- Carries the control electronics in a barrow's tower, so that they can be wired on the bench and fitted as one unit.
- It goes in through an opening of 300 x 355.
- Datum: its centre; x across, y up. It stands on four M6 standoffs, 20 high, at x ±128, y -68 and 62.
- Units with M4 threads: computer, 100 x 75 round (-70, -4); converter, 120 x 50 round (-30, -120); relay, two 60 apart upright round (104, 118); receiver, the same pitch round (-100, 118).
- Circuit board on M3 standoffs: 110 x 70 round (72, -8).
- Camera bracket: two M6 screws at (±30, 74).
- The four units weigh 1.5 kg. The tower sheds 45 W with no fan.
- 25 a year.

The opening sets the outline: 280 x 330 passes with at least 10 to spare at each side and still holds all the units. The corners are rounded by 8, so they don't catch leads on the way in.

1.5 kg is little for a 3 mm plate on four standoffs. The 45 W matter more: bare 5052 aluminium spreads the heat of converter and computer over the whole plate and needs no coat. It is also soft enough for self-clinching fasteners.

Those fasteners save reaching behind the plate once it is in the tower. The board's four standoffs press into 4.2 mm holes, and the bracket's two nuts into 8.7 mm holes. The units are screwed on from behind through 4.5 mm holes while the plate is on the bench. Four 6.6 mm holes take the screws into the tower's standoffs, driven from the front.

The plate is flat, so laser cutting finishes it.

CAD program (build123d, mm):

```python
"""Mounting plate."""

from build123d import *

CLEAR = {3: 3.4, 4: 4.5, 5: 5.5, 6: 6.6, 8: 9, 10: 11, 12: 13.5}  # clearance holes by thread
CLINCH_HOLE = {3: 4.2, 4: 5.4, 6: 8.7}
ALU_T = 3
MOUNTING = (280, 330)
MOUNTING_SCREWS = [(x, v) for x in (-128, 128) for v in (-68, 62)]
BOARD_AT = (72, -8)
BOARD_HOLES = (110, 70)
BRACKET_SCREWS = [(-30, 74), (30, 74)]
COMPUTER = ((130, 104, 42), (-70, -4), (100, 75))
CONVERTER = ((150, 70, 38), (-30, -120), (120, 50))
RELAY = ((68, 86, 60), (104, 118), (0, 60))
RECEIVER = ((66, 84, 28), (-100, 118), (0, 60))


def grid(pitch, at=(0, 0)):
    """The corners of a rectangular screw pattern; two places if one pitch is 0."""
    return sorted({(at[0] + i * pitch[0] / 2, at[1] + j * pitch[1] / 2) for i in (-1, 1) for j in (-1, 1)})


def holes(plane, places, diameter, depth):
    """Cuts round holes from the plane along its normal."""
    with BuildSketch(plane) as sketch:
        with Locations(*places):
            Circle(diameter / 2)
    extrude(sketch.sketch, amount=depth, dir=plane.z_dir, mode=Mode.SUBTRACT)


def block(size, z0, z1, places=((0, 0),), radius=0, mode=Mode.ADD):
    with BuildSketch(Plane.XY.offset(z0)) as sketch:
        with Locations(*places):
            RectangleRounded(*size, radius) if radius else Rectangle(*size)
    extrude(sketch.sketch, amount=z1 - z0, mode=mode)


TOWER_UNIT_SCREWS = [p for unit in (COMPUTER, CONVERTER, RELAY, RECEIVER) for p in grid(unit[2], unit[1])]

with BuildPart() as plate:
    block(MOUNTING, 0, ALU_T, radius=8)
    holes(Plane.XY, MOUNTING_SCREWS, CLEAR[6], ALU_T)
    holes(Plane.XY, TOWER_UNIT_SCREWS, CLEAR[4], ALU_T)
    holes(Plane.XY, BRACKET_SCREWS, CLINCH_HOLE[6], ALU_T)
    holes(Plane.XY, grid(BOARD_HOLES, BOARD_AT), CLINCH_HOLE[3], ALU_T)

result = plate.part
```
